When a circuit breaker opens, springs throw each pole's contact carrier back against the casing. Something has to stop it there without letting it bounce back towards the live contact.

- The carrier arrives with about 4 J, an estimate.
- The casing has a seat for this part: 48 × 16 mm at its mouth and 0.1 mm less at its floor, with 3 mm corner radii and a rim 3 mm high.
- At rest, the carrier's flat back stands parallel to the seat's floor, 12 mm from it. It covers the whole seat.
- The carrier must never strike the rim.
- The chamber is warm from 2000 A of copper, and arc gas passes through it.
- Life is 12,000 operations without attention.
- One a pole, four poles, 3,000 breakers a year: 12,000 pieces.

Stopping the carrier is easy; keeping it from rebounding is the harder part. That calls for a rubber that turns the blow into heat. FKM has low rebound and also stands the warm chamber, so a plain moulded block is enough, with no spring or damper.

- **Height 12 mm:** it fills the space between the seat's floor and the resting carrier, and 9 mm stands above the rim. I expect 4 J to squeeze it by about 2.9 mm, still to be tested. That is a mean force of 4/0.0029 = 1,400 N, and 6 mm remains above the rim.
- **Base 47.8 × 15.8 mm:** 0.05 mm clear all round at the seat's floor, where it is glued. The rim takes any sideways push.
- **Free sides:** rubber keeps its volume, so it must bulge as it is pressed. Above the rim it can.
- **Sides and edge:** 2° of draft for the mould, and a 1 mm radius round the struck face.

The model, in CadQuery:

```python
"""Buffer. Dead rubber, which takes a pole's 4 J of opening in 2.9 mm and gives a tenth back."""

import cadquery as cq

DRAFT = 1
COVE = 1
BUFFER_SIZE = (48, 16)
BUFFER_T = 12

outline = cq.Sketch().rect(*[size - 0.2 for size in BUFFER_SIZE]).vertices().fillet(3).reset()

buffer = (
    cq.Workplane("XY")
    .placeSketch(outline)
    .extrude(BUFFER_T, taper=2 * DRAFT)
    .faces(">Z")
    .edges()
    .fillet(COVE)
)

result = buffer
```
